Two torsion springs, one at each side, carry a centrifuge lid's weight. This is the left one; 2,000 a year.

Shut, the lid weighs on its hinge with an estimated 2.4 N·m, and friction adds 0.45 N·m. Once unlocked, the lid should rise a little by itself, so each spring must give over 1.43 N·m. Much more would make the lid hard to shut. It opens by 100°, about 40,000 times.

Measure from the hinge axis and the machine's middle. The spring surrounds a Ø8 rod and has the space from the middle to 128 mm left. One end is held in a Ø3.1 hole in the deck, 110 mm left and 6.85 mm behind the axis; the deck's top is 19 mm below it. The other goes through a Ø3.4 eye in the lid, 63.6 mm left and, with the lid shut, 38 mm in front and 6.65 mm above. The shut lid's plate passes 10.5 mm below the axis.

The spring needs about 1.5 N·m within a radius of 10.5 mm, so I use 2.7 mm spring wire on a mean diameter of 14 mm. Its outside radius of 8.35 mm clears the lid's plate by 2 mm.

Fifteen turns give 206,000 x 2.7⁴ / (64 x 14 x 15) = 815 N·mm per radian. The lid's 100° and 12° of preload make 1.95 rad, so the shut lid gets 1.59 N·m from each spring. The pair's 3.2 N·m exceeds weight and friction by about 0.3 N·m.

Bending stress is 32 x 1,590 / (π x 2.7³) = 820 MPa, or about 960 MPa at the inside of the coil. That is half the strength of DH-grade wire.

Closing winds the coil tighter, to about 11 mm inside, still free of the rod. A pitch of 3.1 mm leaves gaps for the added part of a turn.

The legs are straight, 28 mm into the deck and 43 mm into the eye. Zinc flake protects the wire.

The model shows the spring free, as it is to be wound: 14 turns and 338° between its legs. Fitted in the open lid it has 14 turns and 350°, and those 12° are the preload. Made to the fitted shape it would have no preload, and give the shut lid only 815 x 1.745 = 1.42 N·m, which is too little. So the lid's leg stands 12° too far back when free, and is pushed forward into its eye.

The model, in CadQuery:

```python
"""Left lid spring, free, as it is to be wound. Fitting it in the open lid winds it up by 12 degrees.

X = 0 is the machine's middle, with left negative; Y runs to the rear and Z up.
The hinge axis lies at Y = HINGE_Y, Z = HINGE_Z, not at the origin.
"""

import math

import cadquery as cq

HINGE_Y = 137
HINGE_Z = 233
OPEN = 100
SPRING_X, SPRING_WIRE, SPRING_R, SPRING_PITCH, SPRING_LEGS = 110, 2.7, 7, 3.1, (28, 43)  # wire EN 10270-1 DH
SPRING_PRELOAD = 12  # degrees, wound in as the leg goes into the open lid's eye
SPRING_TURNS = 15 + (90 - OPEN - SPRING_PRELOAD) / 360  # when free
DOWN = (0, 0, -1)
REAR = (0, 1, 0)


def lid_spring_path(s):
    """From the leg in the deck, round the hinge rod, to the lid's leg, which stands behind the open lid's eye by the preload."""
    place = cq.Plane(origin=(s * SPRING_X, HINGE_Y, HINGE_Z), xDir=REAR, normal=(-s, 0, 0))
    helix = cq.Wire.makeHelix(SPRING_PITCH, SPRING_PITCH * SPRING_TURNS, SPRING_R, lefthand=s > 0)
    coil = helix.moved(cq.Location(place)).Edges()[0]
    start, end = coil.startPoint(), coil.endPoint()
    lean = math.radians(OPEN + SPRING_PRELOAD)
    along_leg = cq.Vector(0, -math.cos(lean), math.sin(lean))
    return cq.Wire.assembleEdges([
        cq.Edge.makeLine(start + cq.Vector(*DOWN) * SPRING_LEGS[0], start),
        coil,
        cq.Edge.makeLine(end, end + along_leg * SPRING_LEGS[1]),
    ])


s = -1

result = (
    cq.Workplane("XY", origin=(s * SPRING_X, HINGE_Y + SPRING_R, HINGE_Z - SPRING_LEGS[0]))
    .circle(SPRING_WIRE / 2)
    .sweep(lid_spring_path(s), transition="transformed")
)
```
